Farm water carries straw and grit. I need a basket that hangs in a spray tank's filler and catches anything over 1.5 mm; a finer screen at the outlet deals with the rest.

The neck is 93 mm in bore and 100 mm outside. The basket hangs by its rim between two flat rubber gaskets, which each close to 1.6 mm; the cap's sealing face then stands 5.2 mm above the neck. The lower gasket, 91.4 mm in bore, is stretched over the basket just under its rim and has to stay there. The tank's only vent is in the cap, which is off during filling. An operator pours in at up to 15 litres a minute and lifts the basket out to rinse it. Contents are crop chemicals. We build 20,000 a year.

Polypropylene resists the chemicals, and a basket that tapers all the way down leaves a two-part mould without slides.

The rim is 2 mm thick, which is what two gaskets of 1.6 mm leave of the 5.2 mm, and 99 mm across. Under it the collar measures 92.4 mm: 0.6 mm less than the neck's bore, and 1 mm more than the gasket's, so the gasket grips it.

Below the collar the wall, about 1.5 mm thick, narrows to 70 mm at the floor, 70 mm down. The floor has 30 radial slots, 1.2 mm wide and 14 mm long, that open in the mould's direction. Together they make 504 mm². With the basket full, water leaves through them at about 0.6 × 504 mm² × 1.16 m/s = 0.35 litres a second, or 21 a minute. That slows once the tank's level reaches the basket.

It also needs a way out for the tank's air, as the lower gasket closes the neck round it. Slots in the floor alone all lie under water: the air bubbles up through them or lifts the rim, and can spit chemicals at the operator, so 15 litres a minute can't be counted on. The wall therefore has 12 upright slots, 1.2 mm wide, from 12 to 30 mm below the rim. At 15 litres a minute the water stands about 35 mm deep over the clean floor, just below them. Straw on the floor or a nearly full tank raises it. Past the slots' tops, 56 mm above the floor, the air is shut in again, so the operator has to stop pouring before that, and rinse out any straw. Over their length the wall leans in by 3.2 mm, twice its thickness, so the mould's two halves can form them without slides.

CAD program (build123d, mm):

```python
"""Strainer."""

from build123d import *

ADD = Mode.ADD
CUT = Mode.SUBTRACT
NECK_D = 100
STRAINER_RIM = 2


def outline(corners, r=0, inset=0):
    """A polygon with rounded corners, drawn smaller by inset."""
    corners = list(corners)
    if sum(a[0] * b[1] - a[1] * b[0] for a, b in zip(corners, corners[1:] + corners[:1])) < 0:
        corners.reverse()
    if inset:
        old = [Vector(c) for c in corners]
        inward = [Vector(0, 0, 1).cross(b - a).normalized() for a, b in zip(old, old[1:] + old[:1])]
        corners = [c + (inward[k - 1] + inward[k]) * (inset / (1 + inward[k - 1].dot(inward[k]))) for k, c in enumerate(old)]
    with BuildSketch() as shape:
        Polygon(*corners, align=None)
        if r:
            fillet(shape.vertices(), r - inset)
    return shape.sketch


def oblong(x0, x1, y0, y1, r=0, inset=0):
    return outline([(x0, y0), (x1, y0), (x1, y1), (x0, y1)], r, inset)


def prism(sketch, z0, z1, draft=0, on=Plane.XY, mode=ADD):
    """Extrudes a sketch from z0 to z1, narrowing by the draft."""
    solid = extrude(sketch, amount=abs(z1 - z0), taper=draft, mode=Mode.PRIVATE)
    add((solid if z1 > z0 else solid.mirror(Plane.XY)).moved(on.offset(z0).location), mode=mode)


def turned(profile, at=((0, 0),), on=Plane.XY, mode=ADD, r=0):
    """Revolves a profile of (radius, z) about each place."""
    solid = revolve(Plane.XZ * outline(profile, r), Axis.Z, mode=Mode.PRIVATE)
    add([solid.moved(on.location * Pos(x, y, 0)) for x, y in at], mode=mode)


def around(count, sketch, z0, z1, draft=0, start=0, mode=ADD):
    """A circular pattern of ribs, teeth or windows."""
    with BuildPart() as one:
        prism(sketch, z0, z1, draft)
    with PolarLocations(0, count, start):
        add(one.part, mode=mode)


CAP_SEAL = (91.4, NECK_D - 1)
CAP_COLLAR = 92.4

r, rim = CAP_COLLAR / 2, CAP_SEAL[1] / 2
with BuildPart() as basket:
    turned([(0, -70), (35, -70), (r - 0.1, -8), (r, 0), (rim - 0.1, 0), (rim, STRAINER_RIM), (r - 1.4, STRAINER_RIM), (r - 1.6, -8), (33.6, -68.5), (0, -68.5)])
    around(30, oblong(17, 31, -0.6, 0.6), -71, -68, mode=CUT)
    around(12, oblong(38, 47, -0.6, 0.6), -30, -12, mode=CUT)  # let the tank's air out above the water

result = basket.part
```
